A flat clear pane of 104 x 130 x 2 mm closes the camera window in a drone's curved belly, and this frame joins the pane to the skin, so that a scratched pane can be changed from below with four M3 screws on a 92 x 118 mm pattern. Taking the centre of the pane's upper face as datum, the skin's inner face lies 3 to 8 mm above it, sloping and slightly curved, with an opening of 104.6 x 130.6 mm, whose corners have a radius of 8.3 mm; floor rails stand 59 mm to each side, and the cargo floor is 23 mm above. The camera needs 80 x 100 mm clear, the belly meets rain and wet grass, and 40 frames are needed a year.

The frame has to turn a sloping, curved skin into a flat seat. That shape suits sintering in PA12, which needs no tool for 40 pieces.

A rim of 104 x 130 mm passes through the skin's opening with 0.3 mm of room all round. It is 14 mm deep, so it reaches past the highest part of the skin and still stays 9 mm below the floor. Round it runs a 2 mm flange that copies the skin's inner face and is bonded there. The flange is 5 mm wide, which brings it to 57 mm from the centre, 2 mm short of the rails.

The clear opening is 96 x 122 mm. Its corners have a radius of 20 mm, which leaves at least 3 mm of nylon round each 4 mm hole. These holes take heat-set M3 inserts, because the pane's screws will be undone many times.

A pane laid dry on its seat would let water in, and so would holes that ran right through the rim. The four holes therefore end 8 mm above the seat, which is enough for a 4 mm insert and leaves 6 mm of nylon over each. Once the frame is bonded in, the pane is bedded on a 2 mm bead of neutral-cure silicone, laid between the holes and the clear opening, and screwed down while the bead is wet. A blade parts the bead when the pane is changed, and the new pane gets a fresh one.

The model, in build123d:

```python
"""Window frame, drawn where it sits in the drone: x to the left, y aft, z up, with the centre of the pane's upper face at (0, 680, 143)."""

import functools
import math
from bisect import bisect
from itertools import pairwise
from build123d import *

HALF_SPAN = 1495
STATIONS = [  # x; leading edge y, z; trailing edge y, z; height above and below the chord in per cent; nose exponent
    (0, -34, 288, 1400, 237, 8.1, 7.4, 0.60),
    (80, 26, 285, 1394, 237, 8.3, 7.6, 0.58),
    (160, 135, 283, 1372, 238, 8.3, 7.5, 0.55),
    (260, 291, 281, 1326, 240, 8.1, 7.2, 0.52),
    (360, 446, 278, 1280, 242, 7.7, 6.6, 0.50),
    (460, 557, 276, 1243, 244, 7.3, 5.9, 0.50),
    (580, 640, 275, 1219, 247, 7.1, 5.3, 0.50),
    (740, 737, 275, 1254, 253, 6.8, 4.8, 0.50),
    (920, 844, 275, 1320, 263, 6.5, 4.5, 0.50),
    (1120, 962, 275, 1382, 274, 6.3, 4.5, 0.50),
    (1320, 1079, 276, 1437, 286, 6.1, 4.5, 0.50),
    (1420, 1136, 278, 1470, 293, 5.9, 4.5, 0.50),
    (1495, 1180, 288, 1505, 301, 5.6, 4.5, 0.50)]
TIP_RAKE, TIP_BLEND, TAIL_POWER, NOSE_BLEND = 250, 36, 1.1, 0.04
BULGE, BULGE_WIDTH = 17, 240  # the belly swells under the cargo
BOND = 0.1
CARGO_Y = 680
WINDOW_Y, WINDOW_Z, WINDOW, WINDOW_SCREWS = CARGO_Y, 143, (104, 130), (92, 118)
ROWS = [(-r[0], *r[1:]) for r in STATIONS[:0:-1]] + STATIONS


@functools.cache
def bends(column):
    """Second derivatives of the fair curve through one column of the stations."""
    x, v, out = [r[0] for r in ROWS], [r[column] for r in ROWS], [0.0] * len(ROWS)
    for _ in range(60):
        for k in range(1, len(x) - 1):
            a, b = x[k] - x[k - 1], x[k + 1] - x[k]
            out[k] = (6 * ((v[k + 1] - v[k]) / b - (v[k] - v[k - 1]) / a) - a * out[k - 1] - b * out[k + 1]) / (2 * (a + b))
    return out


@functools.cache
def station(x):
    """The station at any x, with the tip's rake."""
    k = min(max(bisect([r[0] for r in ROWS], x) - 1, 0), len(ROWS) - 2)
    h = ROWS[k + 1][0] - ROWS[k][0]
    b = (x - ROWS[k][0]) / h
    a = 1 - b
    row = [a * ROWS[k][c] + b * ROWS[k + 1][c] + ((a ** 3 - a) * bends(c)[k] + (b ** 3 - b) * bends(c)[k + 1]) * h * h / 6 for c in range(1, 8)]
    row[0] += TIP_RAKE * math.exp((abs(x) - HALF_SPAN) / TIP_BLEND)
    return row


def fullness(s, nose=0.5):
    """An aerofoil's share of its greatest height, at the share s of its chord."""
    crest = nose / (nose + TAIL_POWER)
    return (s / crest) ** nose * (max(1 - s, 0) / (1 - crest)) ** TAIL_POWER


def mould_line(x, t, side):
    """y and z on the upper (1) or lower (-1) side; t runs from the leading edge, and its square is the share of the chord."""
    y0, z0, y1, z1, above, below, nose = station(x)
    below += (above - below) * math.exp(-t * t / NOSE_BLEND)  # one nose radius for both sides
    rise = (above if side > 0 else below) / 100 * (y1 - y0) * fullness(t * t, nose)
    rise += (side < 0) * BULGE * math.sin(math.pi * t * t) ** 4 * math.exp(-(x / BULGE_WIDTH) ** 2)
    return y0 + t * t * (y1 - y0), z0 + t * t * (z1 - z0) + side * (rise + BOND / 2)


def skin(x, t, side, lift=0.0):
    """The point at x that stands off the mould line by lift."""
    y, z = mould_line(x, t, side)
    (ya, za), (yb, zb) = mould_line(x, max(t - 0.001, 0), side), mould_line(x, min(t + 0.001, 1), side)
    run = math.hypot(yb - ya, zb - za)
    ny, nz = ((za - zb) * side / run, (yb - ya) * side / run) if t else (-1, 0)
    (ya, za), (yb, zb) = mould_line(x - 0.5, t, side), mould_line(x + 0.5, t, side)
    lift *= math.hypot(1, (yb - ya) * ny + (zb - za) * nz)
    return Vector(x, y + ny * lift * (t < 1), z + nz * lift)


def share(x, y):
    y0, _, y1, *_ = station(x)
    return math.sqrt((y - y0) / (y1 - y0))


def steps(a, b, count):
    return [a + (b - a) * k / count for k in range(count + 1)]


def curve(points):
    return Edge.make_spline([Vector(p) for p in points], parameters=steps(0, 1, len(points) - 1))


def lines(*points):
    return [Edge.make_line(a, b) for a, b in pairwise(points)]


def slab(faces, side, depth):
    """Lofted through rows of points on a skin, and from them straight inward."""
    backs = [[p - Vector(0, 0, side * depth) for p in face] for face in faces]
    return Solid.make_loft([Wire([curve(face), *lines(face[-1], back[-1]), curve(back), *lines(back[0], face[0])]) for face, back in zip(faces, backs)])


@functools.cache
def layer(x0, x1, y0, y1, side, lift, depth):
    """A slab that follows the skin over a rectangle, from lift inward."""
    return slab([[skin(x, t, side, lift) for t in steps(share(x, y0), share(x, y1), 14)] for x in steps(x0, x1, 40 if x1 - x0 > 150 else 6)], side, depth)


def corners(size, middle=(0, 0)):
    return [(middle[0] + i * size[0] / 2, middle[1] + j * size[1] / 2) for j in (-1, 1) for i in (-1, 1)]


with BuildPart() as part:
    with BuildSketch(Plane((0, WINDOW_Y, WINDOW_Z))):
        RectangleRounded(WINDOW[0] + 10, WINDOW[1] + 10, 13)
    extrude(amount=20)
    add(layer(-70, 70, WINDOW_Y - 80, WINDOW_Y + 80, -1, -BOND, 2), mode=Mode.INTERSECT)
    with BuildSketch(Plane((0, WINDOW_Y, WINDOW_Z))):
        RectangleRounded(*WINDOW, 8)
    extrude(amount=14)
    with BuildSketch(Plane((0, WINDOW_Y, WINDOW_Z))):
        RectangleRounded(WINDOW[0] - 8, WINDOW[1] - 8, 20)
    extrude(amount=20, mode=Mode.SUBTRACT)
    with BuildSketch(Plane((0, WINDOW_Y, WINDOW_Z))):
        with Locations(corners(WINDOW_SCREWS)):
            Circle(2)
    extrude(amount=8, mode=Mode.SUBTRACT)  # blind, so that no water gets in

result = part.part
```
